In a microscope's fine focus, a small pinion walks round a central gear that is held only by friction. When the coarse knob turns or the carriage meets a stop, this gear must slip, to spare the small teeth.

- Pinion: 12 teeth, module 0.4, 20°, profile shift +0.3, stainless steel. Its axis is 14.4 mm from the centre.
- Reduction between the two: 5 : 1.
- The gear sits on a fixed brass sleeve of 16.96 mm diameter. There it is squeezed with 90 N between the sleeve's shoulder, 21 mm across, and a steel washer of 17.4 x 24 mm. They stand 3 mm apart.
- It should slip at 100 to 300 N mm.
- Hand speed, lightly greased, 5 to 40 °C.
- 2,000 a year.

The ratio asks for 5 x 12 = 60 teeth. The pinion's shift of +0.3 must be matched by -0.3 here, so that the pair runs at the 14.4 mm given. The gear then measures 24.6 mm over its tips.

Both flat faces act as the brake. The squeezing force works at mean radii of about 9.5 and 10 mm. With a friction coefficient of 0.15, that gives 90 N x 19.5 mm x 0.15 = 263 N mm, within the range; the true value is to be tested.

At 300 N mm a tooth takes 300 / 12 = 25 N. At its tip, 0.9 mm above a root 0.8 mm thick and 3 mm wide, this makes about 70 MPa. Brass C360 carries that. It also turns and hobs cleanly and slides well on steel.

The 17 mm bore has 0.04 mm of play on the sleeve, so the gear slips freely but stays centred. Between bore and tooth roots 2.9 mm remain.

The part in FreeCAD (millimetres):

```python
"""Sun gear."""

from math import acos, cos, degrees, pi, radians, sin, tan
import FreeCAD as App
import Part
from FreeCAD import Vector

GEAR_MODULE = 0.4
LARGE_TEETH = 60
GEAR_SHIFT = 0.3
BACKLASH = 0.04
GEAR_T = 3


def slope(angle):
    return tan(radians(angle))


def polar(radius, angle, z=0):
    return Vector(radius * cos(radians(angle)), radius * sin(radians(angle)), z)


def gear(module, teeth, shift, start, end):
    """Involute teeth of 20 degrees, the first on +x."""
    pitch = module * teeth / 2
    base, root, tip = pitch * cos(radians(20)), pitch - (1.25 - shift) * module, pitch + (1 + shift) * module
    roll = lambda r: degrees(tan(acos(base / r)) - acos(base / r))
    half = lambda r: degrees((module * (pi / 2 + 2 * shift * slope(20)) - BACKLASH) / (2 * pitch)) + roll(pitch) - roll(r)
    foot = max(base, root)
    radii = (foot, (foot + tip) / 2, tip)
    edges = []
    for i in range(teeth):
        mid = 360 * i / teeth
        rise = [polar(r, mid - half(r), start) for r in radii]
        fall = [polar(r, mid + half(r), start) for r in reversed(radii)]
        gap = [polar(root, a, start) for a in (mid + half(foot), mid + 180 / teeth, mid + 360 / teeth - half(foot))]
        if root < foot:
            edges.append(Part.makeLine(polar(root, mid - half(foot), start), rise[0]))
        edges.append(Part.Arc(*rise).toShape())
        edges.append(Part.Arc(rise[-1], polar(tip, mid, start), fall[0]).toShape())
        edges.append(Part.Arc(*fall).toShape())
        if root < foot:
            edges.append(Part.makeLine(fall[-1], gap[0]))
        edges.append(Part.Arc(*gap).toShape())
    rim = Part.Wire(edges)
    return Part.Face(rim).extrude(Vector(0, 0, end - start))


bore = 17

wheel = gear(GEAR_MODULE, LARGE_TEETH, -GEAR_SHIFT, 0, GEAR_T)
wheel = wheel.cut(Part.makeCylinder(bore / 2, GEAR_T + 2, Vector(0, 0, -1)))

result = wheel
Part.show(result)
```
